On one side of a robot's shoulder a cheek carries the joint's reducer. The datum is the shoulder axis: x forward, z up, y outward along the axis from the arm's middle.

The cheek stands on a pedestal face at z = -100 and against a saddle face at y = 58. The saddle has four M10 threads, at x = ±76, z = -83 and x = ±59, z = -90. Three M8 screws come up through the pedestal at x = 0, y = 70 and x = ±46, y = 66. An 8 mm dowel comes up at x = 16, y = 68.

The reducer's body is 160 mm across and passes through the cheek. Its 195 mm rim bears at y = 100 and can have M6 threads every 22.5° on a 184 mm circle, the lowest two at 11° either side of straight down. The arm's hub turns inside y = 56. From 112 mm out along it the arm is 200 mm across, and swings over the cheek up to 100° either way from upright. On the arm's other side a second cheek, on the same saddle, carries a bearing on the shoulder axis.

Peak torque is 2,390 N m. Outdoors. Five a year.

All the shoulder's torque passes from the reducer's rim to the foot through this plate, so I mill it from 7075-T6.

The plate is 26 mm thick. It is rounded to 86 mm about the axis and runs straight down to a foot 172 mm wide. On its outer side a ring 16 mm thick and 196 mm across meets the reducer's rim. The 160 mm bore runs through both and centres the reducer. The arm's wide part passes 14 mm over the ring and, at full swing, 10 mm from the foot's corner.

The reducer's screws go in from the arm's side and bear on the back of the ring, through 11 mm counterbores near the foot. Fourteen are used: one of the lowest two would break into the dowel's hole, so both go. Each then carries 2,390 / 0.092 / 14 = 1.9 kN by friction.

The saddle's M10 heads sit on the plate outside the ring, which clears them by about 1.6 mm. The dowel hole is reamed with the saddle in place and both cheeks lined up on a mandrel, so the bore stays in line with the other cheek's bearing.

The part in OpenSCAD (millimetres):

```openscad
// Drive cheek.

$fn = 96;
eps = 0.01;

LEAD_IN = 0.5;
DOWEL_D = 8;
LONG_DOWEL_L = 24;

// strain wave gear: its nose and the M6 screws in its rim
NOSE_R = 80;
GEAR_SCREW_RING_R = 92;
GEAR_SCREW_COUNT = 14;
GEAR_SCREW_START = -56.25;
GEAR_SCREW_STEP = 360 / 16;
M6_CLEARANCE = 6.6;
M6_COUNTERBORE = 11;

YOKE_R = 86;
YOKE_FOOT = -100;
FAR_CHEEK = [58, 100];
CHEEK_RING_R = 98;
CHEEK_RING_Y = 84;

FAR_CHEEK_SCREWS = [[76, -83], [-76, -83], [59, -90], [-59, -90]];  // M10, x and z
M10_CLEARANCE = 11;

PEDESTAL_SCREWS = [[0, 70], [46, 66], [-46, 66]];  // M8, x and y
PEDESTAL_SCREW_D = 8;
PEDESTAL_SCREW_PITCH = 1.25;
PEDESTAL_SCREW_L = 20;
PEDESTAL_GRIP = 8;

CHEEK_DOWEL = [16, 68];  // reamed with both cheeks lined up on a mandrel

// Extrudes an outline in x and z from one y to another.
module pad(start, end) {
    translate([0, end, 0])
        rotate([90, 0, 0])
            linear_extrude(end - start)
                children();
}

module gear_screw_circles(d) {
    for (k = [0 : GEAR_SCREW_COUNT - 1])
        rotate(GEAR_SCREW_START + k * GEAR_SCREW_STEP)
            translate([GEAR_SCREW_RING_R, 0])
                circle(d = d);
}

module yoke_outline() {
    circle(YOKE_R, $fn = 360);
    translate([-YOKE_R, YOKE_FOOT])
        square([2 * YOKE_R, -YOKE_FOOT]);
}

// A bore with a lead-in at its mouth.
module nose_seat() {
    translate([0, FAR_CHEEK[1] + eps, 0])
        rotate([90, 0, 0]) {
            cylinder(r = NOSE_R, h = FAR_CHEEK[1] - FAR_CHEEK[0] + 2 * eps, $fn = 360);
            cylinder(r1 = NOSE_R + LEAD_IN + eps, r2 = NOSE_R, h = LEAD_IN + eps, $fn = 360);
        }
}

// Blind tapped hole with room for the tap.
module tapped_hole() {
    r = PEDESTAL_SCREW_D / 2;
    core = r - PEDESTAL_SCREW_PITCH / 2;
    end = PEDESTAL_SCREW_L + 2 * PEDESTAL_SCREW_PITCH - PEDESTAL_GRIP;
    bottom = end + 2 * PEDESTAL_SCREW_PITCH;
    rotate_extrude()
        polygon([
            [0, -eps], [r, -eps], [r, end], [core, end],
            [core, bottom], [0, bottom + 0.36 * core]
        ]);
}

difference() {
    union() {
        pad(FAR_CHEEK[0], CHEEK_RING_Y)
            difference() {
                yoke_outline();
                gear_screw_circles(M6_COUNTERBORE);
                for (p = FAR_CHEEK_SCREWS)
                    translate(p)
                        circle(d = M10_CLEARANCE);
            }
        pad(CHEEK_RING_Y, FAR_CHEEK[1])
            difference() {
                circle(CHEEK_RING_R, $fn = 360);
                gear_screw_circles(M6_CLEARANCE);
            }
    }

    nose_seat();

    // Blind reamed hole for half a long dowel.
    translate([CHEEK_DOWEL[0], CHEEK_DOWEL[1], YOKE_FOOT - eps])
        cylinder(d = DOWEL_D, h = LONG_DOWEL_L / 2 + 2 + eps);

    for (p = PEDESTAL_SCREWS)
        translate([p[0], p[1], YOKE_FOOT])
            tapped_hole();
}
```
